Please design the upper closure of a waterproof steering servo; it also hangs the servo in its bay. Datum: centre of the seam, x towards the output, z up.

- Body below: 40 x 20, corners R1, spigot 37.7 x 17.7 x 0.8 high with a 0.6 cord seal round it.
- Four M2 screws reach z 5.2 at x ±17.5, y ±7.5.
- At x 10: bearing 6 x 13 x 3.5 from z 8.8, a 6 x 1 O-ring above it, an arm turning from z 15.
- Bushes 5.03 across, tops at z 11.3, at x -1 and -9.85.
- Gears: 17.4 across at x 10 up to z 5.8; 15.1 across at x -1 up to z 8.7.
- Bay: opening 40.5 x 20.5, screws on 49 x 10, plate at z 0.

Stall puts 660 N on the bearing, 430 N on the bush at x -1 and 4.41 N m into the bay. IP67. 20,000 a year.

The bearing and both bushes must stay parallel under 660 N, in a lid that keeps water out. I mill it from 6061-T6 and anodise it. The gear room and all its seats are cut in one setting, so their axes agree.

Walls are 1.12 thick, which leaves 17.76 for the 17.4 gear. Above the gears the roof is pocketed for weight, but a boss stays round the bearing and a rib runs from it past both bushes. The bearing seat is 0.01 tight and ends on a shoulder. Above it a 7.7 gland squeezes the shaft ring.

Bush seats are reamed to 0.5 short of their floors. At the seam a step 0.44 high squeezes the 0.6 cord, and a socket takes the spigot.

The tabs are 3 thick and flush with the sides. Their 4.5 holes open to the tips through 2.6 slots. Screw threads run to 6.4 above the seam, beyond the screws' ends.

The part in CadQuery (millimetres):

```python
"""Top case. Heights count from the servo's base, 28 below the seam: the brief's z 0 is z 28 here."""

import math
import cadquery as cq

CASE_L, CASE_W, CASE_R = 40, 20, 1
Z_UPPER_SEAM = 28
Z_TOP = 40
TAB_L, TAB_T, TAB_R = 54.5, 3, 1.5
MOUNT_X, MOUNT_Y, MOUNT_D, MOUNT_SLOT = 49, 10, 4.5, 2.6  # standard servo bay, holes 49 x 10
CORNER_CUT, CORNER_DROP, CORNER_R = 6, 2, 1.5
BOSS_D, Z_BOSS = 14, 42
TOP_CHAMFER = 0.5
LEAD_IN = 0.2
SEAT_LEAD = 0.3
SCREW_X, SCREW_Y = 17.5, 7.5
SCREW_D = 2
Z_SCREW_THREAD, Z_SCREW_DRILL = 34.4, 35.6
WALL = 1.12
POCKET_R = 1.6
BOSS_WALL = 1
SPIGOT_R = 1.35
SOCKET_H = 0.9
GLAND_W = 0.82
GLAND_H = 0.44
TOP_POST_R = 1.75
# gears: module, teeth
PINION_1, WHEEL_2 = (0.3, 13), (0.3, 46)
PINION_3, OUTPUT_WHEEL = (0.4, 13), (0.4, 42)


def centres(pinion, wheel):
    return pinion[0] * (pinion[1] + wheel[1]) / 2


X_OUTPUT = 10
X_CENTRE = X_OUTPUT - centres(PINION_3, OUTPUT_WHEEL)
X_OUTER = X_CENTRE - centres(PINION_1, WHEEL_2)
BUSH_SEAT = 5
Z_BUSH_FLOOR = 39.3
BUSH_PILOT = 4.9
REAM_SHORT = 0.5
Z_CEILING = 36.8
Z_CROWN_ROOM = 39.1
UPPER_BEARING = (6, 13, 3.5)
BEARING_PRESS = 0.01
RELIEF_H = 0.2
UPPER_RELIEF_D = 11.4
SHAFT_GLAND_D = 7.7
Z_SHAFT_GLAND = 41.5
SHAFT_HOLE = 6.2
SCREW_PLACES = [(sx * SCREW_X, sy * SCREW_Y) for sx in (-1, 1) for sy in (-1, 1)]
CORNERS = [(sx * CASE_L / 2, sy * CASE_W / 2) for sx in (-1, 1) for sy in (-1, 1)]
MOUNT_PLACES = [(sx * MOUNT_X / 2, sy * MOUNT_Y / 2) for sx in (-1, 1) for sy in (-1, 1)]
PIN_PLACES = [(X_CENTRE, 0), (X_OUTER, 0)]


def level(z):
    return cq.Workplane("XY", origin=(0, 0, z))


def rounded_block(length, width, radius, z0, z1):
    return level(z0).rect(length, width).extrude(z1 - z0).edges("|Z").fillet(radius)


def case_block(inset, radius, z0, z1):
    return rounded_block(CASE_L - 2 * inset, CASE_W - 2 * inset, radius, z0, z1)


def turned(points):
    """A half section (radius, height), revolved about z."""
    return cq.Workplane("XZ").polyline(points).close().revolve(360, (0, 0, 0), (0, 1, 0))


def room(wall, post_r, z0, z1, corner_r=POCKET_R):
    """The room inside the walls, which leaves a post round each case screw."""
    plan = (
        cq.Sketch()
        .rect(CASE_L - 2 * wall, CASE_W - 2 * wall)
        .push(SCREW_PLACES)
        .circle(post_r, mode="s")
        .reset()
        .push(CORNERS)
        .rect(CASE_L - 2 * SCREW_X, CASE_W - 2 * SCREW_Y, mode="s")
        .reset()
        .clean()
        .vertices()
        .fillet(corner_r)
    )
    return level(z0).placeSketch(plan).extrude(z1 - z0)


def crown_room(z0, z1):
    """It leaves a boss round the bearing, and from it a rib that holds both bushes."""
    # path of the centre of a cutter of radius POCKET_R
    inset = WALL + POCKET_R
    x, y = CASE_L / 2 - inset, CASE_W / 2 - inset
    cut = CORNER_CUT - inset * (2 - math.sqrt(2))
    boss_r = UPPER_BEARING[1] / 2 + BOSS_WALL + POCKET_R
    rib_r = BUSH_SEAT / 2 + BOSS_WALL + POCKET_R
    a_wall, a_rib = math.asin(y / boss_r), math.asin(rib_r / boss_r)

    def on_boss(angle):
        return (X_OUTPUT - boss_r * math.cos(angle), boss_r * math.sin(angle))

    a_mid = (a_wall + a_rib) / 2
    return (
        level(z0)
        .moveTo(*on_boss(a_wall))
        .lineTo(-x + cut, y)
        .lineTo(-x, y - cut)
        .lineTo(-x, -y + cut)
        .lineTo(-x + cut, -y)
        .lineTo(*on_boss(-a_wall))
        .threePointArc(on_boss(-a_mid), on_boss(-a_rib))
        .lineTo(X_OUTER, -rib_r)
        .threePointArc((X_OUTER - rib_r, 0), (X_OUTER, rib_r))
        .lineTo(*on_boss(a_rib))
        .threePointArc(on_boss(a_mid), on_boss(a_wall))
        .close()
        .offset2D(POCKET_R, "arc")
        .extrude(z1 - z0)
    )


z_shoulder = Z_CEILING + UPPER_BEARING[2]
crown = (
    level(Z_UPPER_SEAM)
    .rect(CASE_L, CASE_W)
    .extrude(Z_TOP - Z_UPPER_SEAM)
    .edges("|Z")
    .chamfer(CORNER_CUT)
    .edges("|Z")
    .fillet(CORNER_R)
    .faces(">Z")
    .edges()
    .chamfer(TOP_CHAMFER)
)
boss = (
    level(Z_TOP)
    .center(X_OUTPUT, 0)
    .circle(BOSS_D / 2)
    .extrude(Z_BOSS - Z_TOP)
    .faces(">Z")
    .edges()
    .chamfer(TOP_CHAMFER)
)
mount_holes = level(Z_UPPER_SEAM).pushPoints(MOUNT_PLACES).circle(MOUNT_D / 2).extrude(TAB_T)
mount_slots = (
    level(Z_UPPER_SEAM)
    .pushPoints([(math.copysign((MOUNT_X + TAB_L) / 4, x), y) for x, y in MOUNT_PLACES])
    .slot2D((TAB_L - MOUNT_X) / 2 + MOUNT_SLOT, MOUNT_SLOT)
    .extrude(TAB_T)
)
case = (
    crown.union(boss)
    .union(case_block(0, CASE_R, Z_UPPER_SEAM, Z_TOP - CORNER_DROP))
    .union(rounded_block(TAB_L, CASE_W, TAB_R, Z_UPPER_SEAM, Z_UPPER_SEAM + TAB_T))
    .cut(mount_holes)
    .cut(mount_slots)
)

# seal step, socket for the spigot, and gear room
case = (
    case.cut(case_block(WALL - GLAND_W, SPIGOT_R + GLAND_W, Z_UPPER_SEAM, Z_UPPER_SEAM + GLAND_H))
    .cut(case_block(WALL, SPIGOT_R, Z_UPPER_SEAM, Z_UPPER_SEAM + SOCKET_H))
    .cut(room(WALL, TOP_POST_R, Z_UPPER_SEAM, Z_CEILING))
    .cut(crown_room(Z_CEILING, Z_CROWN_ROOM))
)

# bearing seat, shaft gland, bush seats and screw threads
seat_r = (UPPER_BEARING[1] - BEARING_PRESS) / 2
z_relief = z_shoulder + RELIEF_H / 2
output_bore = turned([
    (0, Z_CEILING),
    (seat_r + SEAT_LEAD, Z_CEILING),
    (seat_r, Z_CEILING + SEAT_LEAD),
    (seat_r, z_shoulder),
    (UPPER_RELIEF_D / 2, z_shoulder),
    (UPPER_RELIEF_D / 2, z_relief),
    (SHAFT_GLAND_D / 2 + LEAD_IN, z_relief),
    (SHAFT_GLAND_D / 2, z_relief + LEAD_IN),
    (SHAFT_GLAND_D / 2, Z_SHAFT_GLAND),
    (SHAFT_HOLE / 2, Z_SHAFT_GLAND),
    (SHAFT_HOLE / 2, Z_BOSS),
    (0, Z_BOSS),
])
case = case.cut(output_bore.translate((X_OUTPUT, 0, 0)))

bush_bore = turned([
    (0, Z_CEILING),
    (BUSH_SEAT / 2 + LEAD_IN, Z_CEILING),
    (BUSH_SEAT / 2, Z_CEILING + LEAD_IN),
    (BUSH_SEAT / 2, Z_BUSH_FLOOR - REAM_SHORT),
    (BUSH_PILOT / 2, Z_BUSH_FLOOR - REAM_SHORT),
    (BUSH_PILOT / 2, Z_BUSH_FLOOR),
    (0, Z_BUSH_FLOOR),
])
for x, y in PIN_PLACES:
    case = case.cut(bush_bore.translate((x, y, 0)))

drill_d = SCREW_D - 0.4
z_point = Z_SCREW_DRILL + 0.3 * drill_d - 0.06
screw_hole = turned([
    (0, Z_UPPER_SEAM),
    (SCREW_D / 2, Z_UPPER_SEAM),
    (SCREW_D / 2, Z_SCREW_THREAD),
    (drill_d / 2, Z_SCREW_THREAD),
    (drill_d / 2, Z_SCREW_DRILL),
    (0.1, z_point),
    (0, z_point),
])
for x, y in SCREW_PLACES:
    case = case.cut(screw_hole.translate((x, y, 0)))

result = case
```
